- Carries one copper charging contact on the outside of a robot's belly pan, where a dock touches it. It insulates and positions the contact.
- Datum: the pan's outer face at the contact's centre. There the pan is round, 263 mm in radius, and leans outward by 3 degrees toward the top. It has a 3.4 mm hole.
- Contact: 36 × 12 × 3 mm, corner radius 2 mm, its back 7 mm out from the datum. A countersunk M3 brass screw runs through it and the pan to the cable.
- A brass nut, 5.5 mm across flats and 2.4 mm high, has to lock the screw against the contact's back.
- Up to 10 A. The joint must not loosen if plastic creeps.
- The next contact sits 50 mm to the side.
- Near the floor, wiped and splashed. 200 a year.

What matters most is that no plastic lies in the joint that carries current. The holder therefore has a hexagonal pocket, 5.8 mm across flats and 3 mm deep, behind the contact. The nut pulls up against the copper with 0.6 mm free beneath it, so screw, copper and nut clamp each other and the nylon may creep.

The back has to match a round, leaning wall, and the front needs that pocket. Sintered PA12 makes both without a mould, which 200 a year wouldn't repay, and it insulates.

The body is 42 by 18 mm, which leaves about 8 mm to its neighbour. A recess 1 mm deep, with 0.2 mm of play round the contact, keeps the copper from turning. The contact still stands 2 mm proud, so the dock meets metal first.

CAD program (CadQuery, mm):

```python
"""Contact holder. A nut in its pocket locks the screw to the copper, so no plastic lies in a joint that carries current."""

import math
import cadquery as cq

CLEAR = {3: 3.4, 4: 4.5, 5: 5.5, 6: 6.6, 8: 9.0}


def sin(a):
    return math.sin(math.radians(a))


def cos(a):
    return math.cos(math.radians(a))


def tan(a):
    return math.tan(math.radians(a))


BOND = 0.1
PAN_R, PAN_Z, PAN_TOP, DRAFT = 262, 27, 66, 3
SENSOR_Z = 44
CONTACT_OUT = 7


def pad(w, h, a, b, r):
    """Rectangular pads or pockets from a to b along the plane's normal."""
    return cq.Workplane("XY", origin=(0, 0, a)).rect(w, h).extrude(b - a).edges("|Z").fillet(r)


def pan_r(z):
    return PAN_R + (z - PAN_Z) * tan(DRAFT)


def belly(off, top):
    """The pan's drafted wall, grown by off; the holder sits clear of its bottom corner."""
    low = PAN_Z - off
    grow = off / cos(DRAFT)
    return (
        cq.Workplane("XZ")
        .polyline([(0, low), (-pan_r(low) - grow, low), (-pan_r(top) - grow, top), (0, top)])
        .close()
        .revolve(360, (0, 0), (0, 1))
    )


# On the pan's wall: x level, y upward, z outward.
on_pan = cq.Plane(
    origin=(pan_r(SENSOR_Z), 0, SENSOR_Z),
    xDir=(0, 1, 0),
    normal=(cos(DRAFT), 0, -sin(DRAFT)),
)

top = CONTACT_OUT + 1
pan = belly(BOND, PAN_TOP).val().moved(cq.Location(on_pan).inverse)

result = (
    pad(42, 18, -3, top, r=4)
    .cut(cq.Workplane(obj=pan))
    .cut(pad(36.4, 12.4, CONTACT_OUT, top, r=2))
    .cut(cq.Workplane("XY", origin=(0, 0, CONTACT_OUT - 3)).polygon(6, 5.8 / cos(30)).extrude(top - CONTACT_OUT + 3))
    .cut(cq.Workplane("XY", origin=(0, 0, -3)).circle(CLEAR[3] / 2).extrude(top + 3))
)
```
